We need the part that carries a robot joint's output to the next link. Heights count outward from the bearing's face.

Inward is a crossed roller bearing. Its inner ring has a 48 mm bore and reaches Ø124; its outer ring stands still. Twelve M10 class 10.9 screws on a 78 mm circle, each drawn to about 43 kN, go through your part and the ring into the gear. A 5 mm dowel at radius 43.5, 15° off a screw, clocks them.

The housing ends at 9. Its 160 × 173 × 6 lip seal touches at 4 to 5. The next link's socket starts at 13: bore Ø164, 21 deep, outside Ø180, with 24 radial M6 screws 12 mm in and, midway between two of them, a 4 mm dowel 16.5 mm in. A Ø34 cable tube is pressed through the centre.

Peak torque is 1530 N·m, tilt about the same: the arm's first two joints stand square to each other, and each one's peak torque tilts the other. Dust outside, grease inside. 800 a year.

The screw heads choose the material. Each M10 presses 43 kN on about 106 mm², or 400 MPa, which 6061 would not stand. So it is 7075-T6, turned from bar, drilled, and tapped in a jig, with the spigot's notch milled.

The plate is 12 mm thick. Beyond Ø120 its inner face steps back 0.5 mm, so it touches only the bearing's turning ring. A Ø47.95 pilot, 7 mm long, centres it in that ring.

The seal runs on a Ø160 land, hard anodised against wear. The land goes on 2 mm past the lip and ends in a 1.5 mm lead-in, so the flange can enter the seal from behind. A Ø180 rim covers the housing's end with a 1 mm running gap.

Outward, a Ø163.9 spigot, 20 mm long with a 12 mm wall, fills the socket to 1 mm from its floor. At peak torque each M6 carries 1530 / (0.082 × 24) = 780 N. The tilt adds up to 2 × 1530 / (0.082 × 24) = 1555 N along the axis, so the worst screw carries about 1740 N. An M6 of class 8.8 shears at about 9600 N. A notch in the spigot's end finds the dowel.

The part in build123d (millimetres):

```python
"""Shoulder output flange. The bearing's face, the brief's height 0, lies at z = -99, and the brief's heights run toward -z."""

import math
from dataclasses import dataclass
from functools import cache
from build123d import *

SLIP = 0.025  # off the radius of a pilot
WIDE_SLIP = 0.05  # the same, for a seam's spigot; the radial screws draw the socket down onto it
PIN_PLAY = 0.05  # on the diameter of the hole that a dowel slips into
LEAD = 0.5  # lead-in chamfer
CLEAR = {3: 3.4, 4: 4.5, 5: 5.5, 6: 6.6, 8: 9, 10: 11, 16: 17.5}
KEY_NOTCH = (4.2, 6.5)
COLLAR = 4  # from a drum's end to the next link
RUNNING_GAP = 1
CAP_WALL = 2.5
CAP_PILLAR = 32
SEAL_SHOULDER = 1
SEAL_LEAD = (0.8, 1.5)
SEAL_WIDTH, SEAL_LIP = 4, 3.5  # motor shaft seal
CARRIER_FLOOR = 3.5
CARRIER_SPIGOT = 9
END_PLATE = 9
WAVE_GAP = 1.5
BOARD = 1.6
BOARD_PILLAR = 26
CORE_GAP = 0.1
PLUG_ENTRY = 4
RISER_GAP = 4


@dataclass(frozen=True)
class Plug:
    """A keyed header with its plug latched in; x runs along its leads, y along its row of pins"""
    name: str
    sold_as: str
    grams: float
    size: tuple
    poles: int = 0
    pitch: float = 1.8
    hole: float = 0
    rows: int = 1


POWER_PLUG = Plug("Power plug", "keyed 2-pole header and plug 60 V 50 A", 11, (28, 16, 8.5), 2, 7.2, 2.8)
LARGE_MOTOR_PLUG = Plug("Large motor plug", "keyed 3-pole header and plug 60 V 80 A", 24, (30, 30, 11), 3, 10, 3.6)
DATA_PLUG = Plug("Data plug", "keyed 10-pole header and plug 60 V 2 A", 1, (10, 10, 7), 10, 1.5, 0.7, 2)


@dataclass(frozen=True)
class Bundle:
    """Loose fine-strand PTFE cores with no common jacket, evenly spaced round one centre line"""
    name: str
    d: float
    colours: tuple
    bend: float  # least radius of the centre line

    ring_r = property(lambda b: (b.d + CORE_GAP) / 2 / math.sin(math.pi / len(b.colours)))
    width = property(lambda b: 2 * b.ring_r + b.d)
    thick = property(lambda b: b.d if len(b.colours) == 2 else b.width)


POWER = Bundle("Power", 4, ("red", "black"), 14.5)


@dataclass(frozen=True)
class Coil:
    """The slack beyond a joint's output, which shares its twist with the hollow shaft"""
    bend: float
    turns: float
    spread: float  # outward, a turn
    drop: float  # along the axis, a turn

    start = property(lambda c: -135 - 360 * c.turns)


@dataclass(frozen=True)
class Seam:
    """A spigot in a socket, held by radial countersunk screws under a rubber band."""
    name: str
    r: float
    socket_r: float
    width: float
    spigot_wall: float
    screw: int
    screw_length: int
    count: int
    screw_at: float  # from the socket's rim


@dataclass(frozen=True)
class Size:
    """One size of joint. z runs from the output to the cap, x along the neck, and z = 0 is the neck's axis."""
    name: str
    r: float
    wall: float
    end: float
    top: float
    waist: tuple
    split: float
    tilt: float
    crown: float
    notch_r: float
    output: Seam
    neck: Seam
    neck_face: float
    blend: float
    mouth: float
    land_r: float  # on which the output seal runs
    bearing_r: float
    race_r: float
    pilot_r: float
    bearing_width: float
    pitch_r: float
    cup_length: float
    boss_r: float
    boss: float
    spline_r: float
    ring_width: float
    spacer_r: float
    spacer: str
    gear_screws: tuple  # thread, length, count, circle's radius
    output_screws: tuple
    motor_screws: tuple
    gear_pin: tuple  # dowels: diameter, length
    output_pin: tuple
    deck: float
    stator_r: float
    stator_bore_r: float
    stator_length: float
    stack: float
    rotor_bore_r: float
    carrier_r: float
    journal_r: float
    ball_r: float
    shaft_bore_r: float
    tube_r: float
    tube_bore_r: float
    key: tuple  # width, length
    clip: tuple  # DIN 471: groove's radius, thickness
    bore_clip: tuple  # lugless ring in a DIN 472 groove: the same, and its radial wall
    wave: float  # bearing spring's strip
    tube_ball: tuple  # the cable tube's bearing: inner and outer radius, width
    hub_bore_r: float
    tail_r: float
    press: float  # on the radius of the brake collar's and the cable tube's seats
    nut_thread: int
    disc: tuple  # brake spring: thickness, free height
    motor_plug: Plug
    power_plug: Plug
    heat_block: tuple
    heat_bosses: tuple  # spacing, count
    bridge_pitch: float
    lead_way: float
    pillar_r: float
    board_pillar_r: float
    riser_x: float
    tie_at: float
    power: Bundle
    coil: Coil
    motor_lead: float

    bearing_z = property(lambda s: s.end + s.mouth)
    cup_z = property(lambda s: s.bearing_z + s.bearing_width)
    gear_top = property(lambda s: s.cup_z + s.cup_length)
    ring_z = property(lambda s: s.gear_top - s.ring_width)
    cam_top = property(lambda s: s.gear_top - RUNNING_GAP)
    key_z = property(lambda s: (s.ring_z + s.cam_top) / 2)
    cam_seat_r = property(lambda s: s.journal_r - 0.5)
    tail_seal_z = property(lambda s: s.cup_z + s.boss - SEAL_WIDTH)
    tail_seal_r = property(lambda s: s.tail_r + (SEAL_LIP if s.tail_r > 12 else 3))
    gear_head_z = property(lambda s: s.gear_top + s.deck - 2 - s.gear_screws[1])
    flange_z = property(lambda s: s.end - COLLAR + 1)
    deck_top = property(lambda s: s.gear_top + s.deck)
    deck_bore_r = property(lambda s: s.pitch_r)  # the wave generator passes it
    seal_bore_r = property(lambda s: s.bearing_r + SEAL_SHOULDER)
    seal_width = property(lambda s: s.mouth - 3)
    rise = property(lambda s: s.r * math.tan(math.radians(s.tilt)))
    skirt_z = property(lambda s: s.split - s.rise - 5)
    spring_z = property(lambda s: s.deck_top - CARRIER_SPIGOT + SEAL_WIDTH + 1)
    front_bearing_z = property(lambda s: s.spring_z + WAVE_GAP)
    stator_z = property(lambda s: s.deck_top + CARRIER_FLOOR + 0.5)
    stack_z = property(lambda s: s.stator_z + (s.stator_length - s.stack) / 2)
    lead_z = property(lambda s: s.stack_z + s.stack + s.motor_lead / 2)
    lead_x = property(lambda s: max(s.riser_x, s.stator_r + 4 * s.motor_lead))  # room for the motor's leads to bend up
    plate_z = property(lambda s: s.stator_z + s.stator_length + 2)
    plate_top = property(lambda s: s.plate_z + END_PLATE)
    flat_x = property(lambda s: s.riser_x - RISER_GAP)
    pin_r = property(lambda s: s.ball_r + 13)
    hub_seat_r = property(lambda s: s.nut_thread / 2 - 1)
    heat_y = property(lambda s: -s.journal_r - 12.5)
    board_z = property(lambda s: s.plate_top + BOARD_PILLAR)
    plug_z = property(lambda s: s.board_z + BOARD + PLUG_ENTRY)
    notch_z = property(lambda s: s.plate_top + CAP_PILLAR + CAP_WALL)
    neck_plug_x = property(lambda s: s.riser_x - s.power.bend - 0.5)
    power_y = property(lambda s: (s.motor_plug.size[1] + s.power_plug.size[1]) / 2 + 1)
    data_y = property(lambda s: -(s.motor_plug.size[1] + DATA_PLUG.size[1]) / 2 - 1)


LARGE_SEAM = Seam("Large", r=90, socket_r=82, width=20, spigot_wall=12, screw=6, screw_length=16, count=24, screw_at=12)
SHOULDER = Size(
    "Shoulder", r=96, wall=7, end=-108, top=132, waist=(-20, -108), split=75, tilt=17, crown=6, notch_r=5,
    output=LARGE_SEAM, neck=LARGE_SEAM, neck_face=128, blend=12,
    mouth=9, land_r=80, bearing_r=85.5, race_r=62, pilot_r=24, bearing_width=26,
    pitch_r=63.5, cup_length=64, boss_r=48, boss=14, spline_r=85, ring_width=22, spacer_r=67.5, spacer="structural steel S355",
    gear_screws=(8, 95, 12, 75), output_screws=(10, 50, 12, 39), motor_screws=(5, 90, 4, 68.5), gear_pin=(8, 40), output_pin=(5, 35), deck=15,
    stator_r=57.5, stator_bore_r=37, stator_length=66, stack=50, rotor_bore_r=25, carrier_r=73,
    journal_r=22.5, ball_r=29, shaft_bore_r=18, tube_r=17, tube_bore_r=14.5, key=(3, 12),
    clip=(20.75, 1.75), bore_clip=(30.5, 2, 4.4), wave=0.7, tube_ball=(15, 18.5, 4), hub_bore_r=12, tail_r=20, press=0.04, nut_thread=42, disc=(1.25, 2.3),
    motor_plug=LARGE_MOTOR_PLUG, power_plug=POWER_PLUG, heat_block=(68, 30), heat_bosses=(20, 4), bridge_pitch=20, lead_way=16,
    pillar_r=76, board_pillar_r=48, riser_x=76, tie_at=19, power=POWER, coil=Coil(POWER.bend, 2.5, 11, 5.5), motor_lead=4)
DOWN = (Align.CENTER, Align.CENTER, Align.MAX)


def chamfered(points):
    """A closed outline of (r, z) corners; a third number chamfers its corner."""
    out = []
    for before, corner, after in zip(points[-1:] + points[:-1], points, points[1:] + points[:1]):
        here = Vector(*corner[:2])
        ends = [here + (Vector(*p[:2]) - here).normalized() * corner[2] for p in (before, after)] if corner[2:] else [here]
        out += [(p.X, p.Y) for p in ends]
    return out


def half_section(points):
    with BuildSketch(Plane.XZ) as sketch:
        with BuildLine():
            Polyline(chamfered(points), close=True)
        make_face()
    return sketch.sketch


def circle_of(r, count, z=0, start=0):
    return [Rot(0, 0, start + k * 360 / count) * Pos(r, 0, z) for k in range(count)]


def radial(r, z, angle):
    """A place on a drum, with its z pointing outward."""
    return Rot(0, 0, angle) * Pos(r, 0, z) * Rot(0, 90, 0)


def seam_places(seam, r, at=Pos()):
    """The radial screws of a seam whose socket opens upward at z = 0."""
    return [at * radial(r, -seam.screw_at, (k + 0.5) * 360 / seam.count) for k in range(seam.count)]


def output_pin_place(s, z):
    return Rot(0, 0, 180 / s.output_screws[2]) * Pos(s.boss_r - s.output_pin[0] + 0.5, 0, z)


def output_places(s, z):
    return circle_of(s.output_screws[3], s.output_screws[2], z)


def drill(places, d, depth, above=0):
    """Holes down the z of each place; on a curved face they start a little above it."""
    with Locations(*[p * Pos(0, 0, above) for p in places]):
        Cylinder(d / 2, depth + above, align=DOWN, mode=Mode.SUBTRACT)


def spigot_holes(seam, at, round_end=True):
    """Threads for the seam's screws, and the notch that finds the socket's dowel."""
    width, depth = KEY_NOTCH
    drill(seam_places(seam, seam.socket_r, at), seam.screw, seam.spigot_wall + 2, 1)
    with Locations(at * radial(seam.socket_r, -seam.width, 0)):
        Box(2 * depth - width * round_end, width, seam.spigot_wall + 1, align=DOWN, mode=Mode.SUBTRACT)
    if round_end:
        drill([at * radial(seam.socket_r, depth - width / 2 - seam.width, 0)], width, seam.spigot_wall + 1)


def output_flange_outline(s):
    """The seal's land enters from the seal's back, and runs on 2 mm past its lip."""
    seam, face = s.output, s.end - COLLAR
    tip, pocket_r = face - seam.width, seam.socket_r - seam.spigot_wall
    plate_top, pilot_top = s.bearing_z - 0.5, s.bearing_z + 7
    return [(s.tube_r, s.flange_z, LEAD), (pocket_r, s.flange_z), (pocket_r, tip, LEAD), (seam.socket_r - WIDE_SLIP, tip, LEAD),
            (seam.socket_r - WIDE_SLIP, face), (seam.r, face, LEAD), (seam.r, s.end - RUNNING_GAP, LEAD), (s.land_r, s.end - RUNNING_GAP),
            (s.land_r, plate_top - SEAL_LEAD[1]), (s.land_r - SEAL_LEAD[0], plate_top), (s.race_r - 2, plate_top), (s.race_r - 2, s.bearing_z),
            (s.pilot_r - SLIP, s.bearing_z), (s.pilot_r - SLIP, pilot_top, LEAD), (s.tube_r, pilot_top, LEAD)]


@cache
def make_output_flange(s):
    with BuildPart() as flange:
        revolve(half_section(output_flange_outline(s)), Axis.Z)
        drill(output_places(s, s.bearing_z), CLEAR[s.output_screws[0]], s.bearing_z - s.flange_z)
        drill([output_pin_place(s, s.bearing_z)], s.output_pin[0] + PIN_PLAY, s.bearing_z - s.flange_z)
        spigot_holes(s.output, Pos(0, 0, s.end - COLLAR), round_end=False)
    return flange.part


result = make_output_flange(SHOULDER)
```
